Behind the brake of a robot wrist joint, a magnetic ring reports the motor's angle. This part carries the ring on the motor shaft, at up to 3,000 rpm, and must come off for service.

Datum: a shoulder on the shaft, z toward the rear.

- Shaft: 11.96 diameter below the shoulder; above it M11 × 0.5, ending at z 3.
- A floating brake disc comes up to z −1.8.
- The brake's body has a bore of 21 and ends at z 3.2.
- Magnetic ring 39 outside, 34 inside, 1 thick, bonded; its face at z 7.7.
- Inside it turns a second hub, 15 across, from z 3.5, with a ring of 24 at z 6.7 to 7.7. Its two M2 set screws, at z 5.0 and 90° apart, must be reached from outside with a 0.9 mm hexagon key.
- The part must not disturb the magnetic field.
- 300 a year.

The ring only reads well if it runs true, and a fine thread alone doesn't centre. So the hub has a plain 12 mm bore, 1.8 long, that pilots on the shaft, and then an M11 × 0.5 thread that pulls it against the shoulder. It repeats its centre and its height each time it goes back on, but not its angle: that depends on how far the thread is tightened. So the encoder's zero is set anew after each refit, before the motor runs.

The motor turns both ways and could work the thread loose, and the ring would then report a wrong angle. Medium threadlocker holds it, fresh each time.

I turn it from 6061-T6, which is light and not magnetic. The neck is 19 across and so passes the brake's 21 bore with 1 mm to spare. Above the brake it widens to a 39 mm disc, 0.5 clear of the brake's face, with a 33.96 spigot that centres the ring.

The inside is hollowed to 16 round the second hub and to 26 round its ring, which leaves 0.5 and 1 mm.

Two radial holes of 1.5 go right through the disc at the height of the set screws. Turned into line, they let the key in; a hook spanner uses the same holes to unscrew the hub.

The part in CadQuery (millimetres):

```python
"""Small motor hub. z runs toward the rear, but starts at the front of the joint: the shaft's shoulder, the brief's datum, lies at z 77.3."""

import cadquery as cq

journal, wall_z = 12, 64.5  # rotor shaft and rear bearing
brake_t, tube = 10, 8
GLUE_GAP = 0.04
CAN_WALL = 6
MOTOR_RING, MOTOR_RING_BORE, OUTPUT_RING, RING_T, RING_TOP = 39, 34, 24, 1, 4.5  # encoder rings and their face above the brake
HUB_WALL = 3.5
HUB_PILOT = 1.8
HUB_THREAD = 3
HUB_SCREW_Z, HUB_SCREWS, HUB_KEY_HOLE = 1.8, (150, 240), 1.5  # set screws of the output hub, and the holes for their key

brake_z = wall_z + CAN_WALL
brake_top = brake_z + brake_t
shaft_end = brake_top - 0.2
thread, thread_z = journal - 1, shaft_end - HUB_THREAD  # the motor hub's thread and shoulder
hub_z, ring_z = thread_z - HUB_PILOT, brake_top + RING_TOP - RING_T

boss, pilot, rim, spigot = journal / 2 + HUB_WALL, journal / 2, MOTOR_RING / 2, (MOTOR_RING_BORE - GLUE_GAP) / 2
room, step, low, top = tube / 2 + HUB_WALL + 0.5, OUTPUT_RING / 2 + 1, brake_top + 0.5, brake_top + RING_TOP

hub = (
    cq.Workplane("XZ")
    .polyline([
        (pilot, hub_z + 0.2), (pilot + 0.2, hub_z),
        (boss - 0.3, hub_z), (boss, hub_z + 0.3),
        (boss, low), (rim, low), (rim, ring_z), (spigot, ring_z),
        (spigot, top - 0.2), (spigot - 0.2, top),
        (step, top), (step, ring_z - 0.5), (room, ring_z - 0.5), (room, shaft_end),
        (thread / 2, shaft_end), (thread / 2, thread_z), (pilot, thread_z),
    ])
    .close()
    .revolve(360, (0, 0), (0, 1))
)

key_hole = (
    cq.Workplane("YZ", origin=(room - 0.5, 0, brake_top + HUB_SCREW_Z))
    .circle(HUB_KEY_HOLE / 2)
    .extrude(rim - room + 0.5)
)
for angle in HUB_SCREWS:
    hub = hub.cut(key_hole.rotate((0, 0, 0), (0, 0, 1), angle))

result = hub
```
